At each end of a microscope's zoom shaft a dial carries the finger cap, shows ten settings 23 degrees apart against a mark on the cover 23.5 mm from the axis, and ends the turn at 207 degrees, so that a strong hand never loads the plastic gear inside. From the outer face of the fixed bush, the 5.5 mm shaft reaches 20 mm out, a spring washer 12.6 mm across stands slightly proud and must be pressed for friction, two M3 screw heads 5.5 mm wide and 3 mm high stand 11.3 mm from the axis, 111.7 degrees apart, with the mark's direction midway between them, a nut 35 mm across stands 0.5 mm proud, and the cover lies 3.5 mm back. The cap is 58 mm across with a 52 mm mouth, and its rim sits 15 mm out; 5,000 dials a year, handled daily at 10 to 40 C.

Stop, scale, hub and cap seat can all come from one die, so I cast the dial in zinc, which fills thin walls and fine marks. Only the bore, the set screw's thread and its key hole are cut.

A rib inside, about 2.4 mm thick, runs between the two screw heads. They leave 360 - 111.7 = 248.3 degrees, and half a head plus half the rib takes asin(3.95 / 11.3) = 20.5 degrees at each end: 207 degrees remain.

The skirt is about 41 mm across and 37.2 mm inside at its mouth. It hides the nut with about 1 mm to spare and ends 1.5 mm off the cover, so its ten notches lie next to the mark. The 14 mm boss covers the spring washer and stops 0.1 mm from the bush.

The 5.52 mm bore is 19.9 mm long and keeps the dial from wobbling. An M3 set screw holds it, and a hole in the skirt lets the key in. A raised ring centres the cap.

The model, in build123d:

```python
"""Zoom dial. z runs outward along the shaft from its middle; the bush's outer face is at z = 58."""

from math import cos, degrees, radians
from build123d import *

X = Vector(1, 0, 0)
Y = Vector(0, 1, 0)
CUT = Mode.SUBTRACT
PITCH = {2: 0.4, 2.5: 0.45, 3: 0.5, 4: 0.7, 5: 0.8, 6: 1, 7: 0.75, 22: 0.5, 26: 1}
DRAFT = 1.5


def seat(at, out):
    """A place whose z points out of the face that it lies on."""
    out = Vector(out)
    return Plane(at, Y.cross(out) if abs(out.Y) < 0.7 else X - out * out.X / out.length**2, out).location


def hole(place, d, depth, tap=False, ream=False, sink=0):
    return dict(place=place, d=d, depth=depth, tap=tap, ream=ream, sink=sink)


ZOOM_KNOB = dict(neck=41, start=56, boss=58.1, rim=73, d=58, face=52, end=88, flutes=36, bore=5.52)
HUB_TOP = 5
LEAN = 5.5
ZOOM_TRAVEL = 40
CLICKS = 10
ZOOM_SET = ZOOM_TRAVEL * 4 / (CLICKS - 1)  # the 1.6x click
ZOOM_RANGE = [v * cos(radians(LEAN)) for v in (-ZOOM_SET, ZOOM_TRAVEL - ZOOM_SET)]
ZOOM_M = 0.5
ZOOM_TEETH = 44
ZOOM_R = ZOOM_M * ZOOM_TEETH / 2
CLICK_STEP = degrees((ZOOM_RANGE[1] - ZOOM_RANGE[0]) / ZOOM_R) / (CLICKS - 1)
ZOOM_TURN, INDEX = [degrees(v / ZOOM_R) for v in ZOOM_RANGE], 225
DIAL_RIB = 1.2


def prism(place, points, height, taper=0, radius=0):
    """A polygon of (x, y) or (x, y, corner radius), raised from a plane and narrowing by the taper."""
    if sum(a[0] * b[1] - a[1] * b[0] for a, b in zip(points, [*points[1:], points[0]])) < 0:
        points = points[::-1]
    with BuildPart() as body:
        with BuildSketch() as plan:
            Polygon(*[p[:2] for p in points], align=None)
            for p in points:
                if r := p[2] if len(p) > 2 else radius:
                    fillet(plan.vertices().sort_by_distance((*p[:2], 0))[0], r)
        extrude(amount=height)
        if taper:
            draft(body.faces().filter_by(Axis.Z, reverse=True), Plane.XY, taper if height > 0 else -taper)
    return place * body.part


def rect(x0, x1, y0, y1):
    return [(x0, y0), (x1, y0), (x1, y1), (x0, y1)]


def turned(outer, inner=()):
    with BuildPart() as body:
        with BuildSketch(Plane.XZ):
            Polygon(*[(d / 2, z) for d, z in (*outer, *(inner or [(0, outer[0][1]), (0, outer[-1][1])])[::-1])], align=None)
        revolve(axis=Axis.Z)
    return body.part


def hole_form(place, d, depth, tap, ream, sink):
    """It ends in the drill's point; under a thread the core hole runs on for three pitches."""
    pitch = PITCH[d] if tap else 0
    mouth = [(sink + 0.6, 0.3), (d, (d - sink) / 2)] if sink else [(d, 0.6)]
    core = [(d - pitch, -depth), (d - pitch, -depth - 3 * pitch)] if tap else []
    return place * turned([*mouth, (d, -depth), *core], [(0, mouth[0][1]), (0, -depth - 3 * pitch - 0.3 * (d - pitch))])


def hub_bore(knob):
    return hole(Pos(0, 0, knob["rim"] + HUB_TOP), knob["bore"], knob["rim"] + HUB_TOP + 1 - knob["boss"], ream=True)


DIAL_SCREW = seat((0, 7.5, 64), Y)
DIAL_HOLES = [hub_bore(ZOOM_KNOB), hole(DIAL_SCREW * Pos(0, 0, 13.5), 3.4, 4), hole(DIAL_SCREW, 3, 6.5, tap=True)]


def hub_form(knob):
    neck, start, rim, d = (knob[k] for k in ("neck", "start", "rim", "d"))
    return turned([(14, knob["boss"]), (15, rim - 5), (neck - 4.6, rim - 5), (neck - 3.8, start), (neck - 0.6, start), (neck + 0.4, rim - 5), (d - 5, rim - 3.5), (d - 0.2, rim - 1.5), (d, rim),
                   (d - 6.4, rim), (d - 7.4, rim + 3), (d - 10, rim + 3), (d - 11, rim - 1.5), (15, rim - 2.8), (14, rim + HUB_TOP)], [(knob["bore"] - 0.5, knob["boss"]), (knob["bore"] - 2, rim + HUB_TOP)])


def cast_zoom_dial():
    r = ZOOM_KNOB["neck"] / 2
    with BuildPart() as dial:
        add(hub_form(ZOOM_KNOB))
        add(Rot(0, 0, INDEX + 180 + sum(ZOOM_TURN) / 2) * prism(Pos(0, 0, ZOOM_KNOB["rim"] - 5), rect(5, r - 1.6, -DIAL_RIB - 0.17, DIAL_RIB + 0.17), -9, DRAFT))  # stop rib
        for k in range(CLICKS):  # a tick for each click
            add(Rot(0, 0, INDEX + ZOOM_TURN[0] + k * CLICK_STEP) * prism(Pos(0, 0, ZOOM_KNOB["start"]), [(r - 0.8, 0), (r + 1, -1.3), (r + 1, 1.3)], 7, 1), mode=CUT)
    return dial.part


blank = cast_zoom_dial()
holes = DIAL_HOLES

with BuildPart() as body:
    add(blank)
    add([hole_form(**h) for h in holes], mode=CUT)

result = body.part
```
